This piece carries the head of a tub-handling robot on its turning column, in a chamber gassed with peroxide; six are made a year. Below, it sits on a collar of 140 mm outside diameter with an 80 mm boss, 2 mm high, and is held from above by six M5 screws on a 100 mm circle; the head's underside lies 92 mm higher and is held by four M6 screws on 120 × 116 mm, and cables rise through the middle. A forearm hangs from the head, turns 110° either way about an axis 170 mm in front of the column's, and tapers from 52 mm radius there to 43 mm at 250 mm, while the joint passes up to 204 N m of torque and 50 N m of tilt.

The forearm swings past this base at nearly its full height, so clearance sets the outline. A block of 190 × 146 mm leaves 23 mm in front of the forearm's hub. At 110° a square corner would foul the forearm. A 25 mm corner radius clears it by about 3 mm.

It is milled from 6061 and painted. One pocket, 174 × 100 mm, leaves a 10 mm floor, gives the cables room and lets a key reach the six screws.

The side walls are 23 mm thick, because the head's M6 threads go 24 mm down into them. The end walls carry no screws and are 8 mm. An 80 mm hole in the floor fits the collar's boss and passes the cables. The lower edge is rounded by 3 mm for wiping. At the two long sides the flat underside then ends 70 mm from the middle, just where the collar does, and so covers the whole collar. An 8 mm round would end the flat at 65 mm and leave a crevice over the collar's rim, 5 mm deep and up to 1.8 mm high, that a cloth can't clean.

The model, in build123d:

```python
"""Head base."""

import math
from build123d import *

CLEAR = {3: 3.4, 4: 4.5, 5: 5.5, 6: 6.6, 8: 9}


def circle(pcd, count, start=0):
    return [(pcd / 2 * math.cos(math.radians(start + 360 * k / count)), pcd / 2 * math.sin(math.radians(start + 360 * k / count))) for k in range(count)]


def grid(across, along, x=0, y=0):
    return [(x + i * across / 2, y + j * along / 2) for i in (-1, 1) for j in (-1, 1)]


LIFT_COLUMN_PCD = 100
HEAD_BACK = -95
HEAD_HALF = 73
HEAD_CORNER = 25
HEAD_LEVELS = (92, 197, 225)  # tops of base, head and lid
HEAD_SCREWS = grid(120, 116)
LOW = (Align.CENTER, Align.CENTER, Align.MIN)


def outline(corners, plane=Plane.XY):
    """A face through corners (u, v); a third value rounds the corner, or chamfers it if negative."""
    turning = sum(a[0] * b[1] - a[1] * b[0] for a, b in zip(corners, [*corners[1:], corners[0]]))
    with BuildSketch(plane) as sketch:
        Polygon(*[c[:2] for c in (corners if turning > 0 else corners[::-1])], align=None)
        for u, v, size in [c for c in corners if len(c) > 2 and c[2]]:
            corner = sketch.vertices().sort_by_distance((u, v, 0))[0]
            fillet(corner, size) if size > 0 else chamfer(corner, -size)
    return sketch.sketch


def raise_up(face, z0, z1, mode=Mode.ADD):
    """Extrudes a face of the XY plane from z0 to z1."""
    extrude(face.moved(Pos(0, 0, z0)), z1 - z0, dir=(0, 0, 1), mode=mode)


def box_face(x0, y0, x1, y1, radius=0):
    return outline([(x0, y0, radius), (x1, y0, radius), (x1, y1, radius), (x0, y1, radius)])


def block(x0, y0, x1, y1, z0, z1, radius=0, mode=Mode.ADD):
    raise_up(box_face(x0, y0, x1, y1, radius), z0, z1, mode)


def bores(d, points, z0, z1, at=Location(), mode=Mode.SUBTRACT):
    """Round holes (or pins) at points of a frame, from z0 to z1 along its Z."""
    with Locations(*[at * Pos(x, y, min(z0, z1)) for x, y in points]):
        Cylinder(d / 2, abs(z1 - z0), align=LOW, mode=mode)


CENTRE = [(0, 0)]


def round_edges(part, radius, *levels):
    """Rounds the outer rim of the faces at these levels."""
    fillet([edge for z in levels for face in part.faces().filter_by(Plane.XY) if abs(face.center().Z - z) < 0.01 for edge in face.outer_wire().edges()], radius)


top = HEAD_LEVELS[0]
with BuildPart() as base:
    block(HEAD_BACK, -HEAD_HALF, -HEAD_BACK, HEAD_HALF, 0, top, HEAD_CORNER)
    round_edges(base.part, 3, 0)  # no larger, so that the flat underside covers the whole collar
    block(HEAD_BACK + 8, -50, -HEAD_BACK - 8, 50, 10, top, 16, Mode.SUBTRACT)
    bores(80, CENTRE, 0, 10)
    bores(CLEAR[5], circle(LIFT_COLUMN_PCD, 6), 0, 10)
    bores(6, HEAD_SCREWS, top, top - 24)

result = base.part
```
